A robot finds its charging dock by infrared. The receiver sits behind the rear shell and looks out through an opening, which this part closes.

- The opening is 48 x 30 mm with 3 mm corners, in flat painted steel 1.5 mm thick.
- Three receiver eyes stand 11 mm apart in a level row, 26 mm behind the shell's outer face. All need a clear infrared view.
- Visitors shouldn't see the electronics inside.
- Fingers will press on it and cleaners will wipe it. It must not fall in.
- A removable hatch begins 53 mm to one side of the opening's centre.
- 120 a year.

The window must pass infrared yet look closed, which a grey infrared-passing acrylic does. At 120 a year I cut it from cast sheet by laser. The cut edge comes out clean and no tool is needed.

It is a flat plate of 60 x 42 mm, which laps the opening by 6 mm all round. That rim takes the adhesive. Bonded on the outside, the plate is pushed against the steel by a prodding finger instead of off it, and can't fall in. Half its length is 30 mm, so it stays 23 mm from the hatch.

I keep it to 1.5 mm thick, because on the outside every millimetre stands proud and collects dirt. The corners have a 1 mm radius, so that a cloth doesn't snag.

The model, in CadQuery:

```python
"""Dock window."""

import cadquery as cq

DOCK_WINDOW = (60, 42)
WINDOW_T = 1.5


def pad(length, width, t, radius):
    return (
        cq.Workplane("XY")
        .rect(length, width)
        .extrude(t)
        .edges("|Z")
        .fillet(radius)
    )


result = pad(*DOCK_WINDOW, WINDOW_T, 1)
```
